We need a removable plate in the middle of a spraying drone's electronics bay. It carries the flight controller, 48 x 72 x 20 mm and 87 g, stuck down at the centre on foam.

Measure from the bay's centre. Six pillars with M3 threads stand at radius 66, the first at 30° and then every 60°; their tops are level. Around the plate lies a fixed deck with a twelve-sided opening. Its corners are at radius 82, the first at 15°. Leads of 2 to 4 mm come up in line with each of six arms, at 0°, 60° and so on, near radius 60.

The power board lies 50 mm below and must be reachable once the plate is out. The bay is closed but may be damp. Build rate: 2,000 a year.

A light, flat load on six supports needs no ribs or bends, so I rout the plate from 2 mm phenolic laminate. It does not conduct, which matters above a live power board.

The outline follows the opening as a twelve-sided figure with corners at radius 81. That leaves about 1 mm all round, so the plate lifts straight out. Corners are rounded by 5 mm.

Six 3.4 mm holes take the M3 screws. At each arm a slot, 12 mm radially by 22 mm across, lets several leads through side by side. Its inner edge is at radius 54, while the controller's corners reach only √(24² + 36²) = 43 mm, so leads never have to pass under the case. Outside each slot 12 mm of plate remains.

CAD program (FreeCAD, mm):

```python
"""Centre plate."""

import math
import FreeCAD as App
import Part
from FreeCAD import Vector

ARM_ANGLES = (0, 60, 120, 180, 240, 300)
DECK_T = 2
HATCH_R = 82
PILLAR_R = 66
SLOT_R = 60  # cable slots of the centre plate
Z = Vector(0, 0, 1)


def polar(r, angle):
    return Vector(r * math.cos(math.radians(angle)), r * math.sin(math.radians(angle)), 0)


def ring_of(r, count, first=0):
    return [polar(r, first + 360 * k / count) for k in range(count)]


def round_corners(shape, r):
    """Fillets the upright edges of a plate."""
    return shape.makeFillet(r, [e for e in shape.Edges if e.BoundBox.ZLength > DECK_T / 2])


PILLARS = ring_of(PILLAR_R, 6, 30)

corners = ring_of(HATCH_R - 1, 12, 15)
plate = Part.Face(Part.makePolygon(corners + corners[:1])).extrude(Z * DECK_T)
plate = round_corners(plate, 5)

slot = round_corners(Part.makeBox(12, 22, DECK_T, Vector(SLOT_R - 6, -11, 0)), 2.5)
slots = [slot.rotated(Vector(0, 0, 0), Z, angle) for angle in ARM_ANGLES]
holes = [Part.makeCylinder(3.4 / 2, DECK_T, at) for at in PILLARS]

result = plate.cut(slots + holes)
Part.show(result)
```
